- Guards the moving cam and the switches of a wafer lifter's cylinder.
- Z runs rearward from the front support's shoulder; angles are seen from the rear.
- Supports: round, 47 mm, at Z 0 to 12 and Z 94 to 110.5.
- Each has M2.5 threads at 194° and 284°, at Z 2.7 and Z 105.5. Screw heads are 4.7 mm wide and 1.4 high.
- The cam sweeps out to 22.7 mm radius.
- Switch screws and terminals lie between 220° and 255° and must stay within reach, with room for four wires to leave.
- The finished body, screw heads included, must pass a 54 mm hole.
- It should come off without taking any screw out.
- 300 a year, hand tools, no press dies.

A tube with a side open is what the switches ask for, and rolled sheet gives it directly. I cut 0.8 mm stainless by laser, slots included, and roll it to 47 mm inside over 310°. The 50° gap runs from 205° to 255°, over the switch screws and terminals. Cutting a drawn tube open would cost more and let it spring.

Outside it measures 48.6 mm, and 51.4 over the screw heads, so it passes the hole. At 109.5 mm long it covers both supports and touches neither shoulder nor fittings.

The front screws sit in slots open at the edge, the rear ones in keyholes 5.4 mm wide. To remove the cover, loosen the four screws, slide it back 4.4 mm and spring its edges apart until the rear holes clear the heads, then draw it off to the rear. It wraps too far round to lift off freely: at the heads it must open by at least 2.2 mm (0.8 of sheet and 1.4 of head). The gap's corners are rounded to 2 mm, because the wires pass there.

The cover doesn't keep fingers out. The gap is 20 mm wide (47 × sin 25°), and a fingertip can reach the moving cam between the switches. It can't be closed without hiding the switch screws, so the laser that cuts the blank also marks a warning on its outside, along the gap's edge at 255°, in letters 3 mm high: before reaching in or taking the cover off, shut off and vent the air and wait until the cam is at rest. The mark adds no height and can't peel off.

The model, in FreeCAD:

```python
"""Cover. Rolled sheet. It is pushed forward under its four screws: open slots in front, keyholes behind.

z = 0 is the cover's front edge, 0.2 behind the front support's shoulder, from which the brief counts Z.
COVER_AT and COVER_SCREW_ATS count from a plane 118.5 in front of that shoulder.
The warning along the gap's edge at COVER_FROM is marked by laser and has no shape here.
"""

import FreeCAD as App
import Part
from FreeCAD import Vector

CLEAR = {2.5: 2.9, 3: 3.4, 4: 4.5, 5: 5.5}  # ISO 273 medium
HUB_D = 47
COVER_AT, COVER_L, COVER_T, COVER_FROM, COVER_WRAP, COVER_CORNER_R = 118.7, 109.5, 0.8, 255, 310, 2
COVER_SCREW_ANGLES = (194, 284)
COVER_SCREW_ATS = (121.2, 224)
KEYHOLE_D, KEYHOLE_STEP = 5.4, 4.4

ORIGIN, AXIS = Vector(0, 0, 0), Vector(0, 0, 1)


def slot(x, z, step, width, depth):
    """A slot along Z, centred at z, with step between its end centres, cut from x outwards."""
    low, high, w = z - step / 2, z + step / 2, width / 2
    a, b = Vector(x, -w, low), Vector(x, -w, high)
    c, d = Vector(x, w, high), Vector(x, w, low)
    outline = Part.Wire([
        Part.LineSegment(a, b).toShape(),
        Part.Arc(b, Vector(x, 0, high + w), c).toShape(),
        Part.LineSegment(c, d).toShape(),
        Part.Arc(d, Vector(x, 0, low - w), a).toShape(),
    ])
    return Part.Face(outline).extrude(Vector(depth, 0, 0))


COVER_SCREW_ZS = [at - COVER_AT for at in COVER_SCREW_ATS]

r = HUB_D / 2
section = Part.Face(Part.makePolygon([
    Vector(r, 0, 0),
    Vector(r + COVER_T, 0, 0),
    Vector(r + COVER_T, 0, COVER_L),
    Vector(r, 0, COVER_L),
    Vector(r, 0, 0),
]))
cover = section.rotated(ORIGIN, AXIS, COVER_FROM).revolve(ORIGIN, AXIS, COVER_WRAP)
cover = cover.makeFillet(COVER_CORNER_R, [e for e in cover.Edges if e.Length < 2 * COVER_T])

depth = COVER_T + 2
openings = [
    slot(r - 1, 0, 2 * COVER_SCREW_ZS[0] + 1, CLEAR[2.5], depth),
    slot(r - 1, COVER_SCREW_ZS[1] - KEYHOLE_STEP / 2, KEYHOLE_STEP, CLEAR[2.5], depth),
    Part.makeCylinder(KEYHOLE_D / 2, depth, Vector(r - 1, 0, COVER_SCREW_ZS[1] - KEYHOLE_STEP), Vector(1, 0, 0)),
]
for angle in COVER_SCREW_ANGLES:
    for opening in openings:
        cover = cover.cut(opening.rotated(ORIGIN, AXIS, angle))

result = cover
Part.show(result)
```
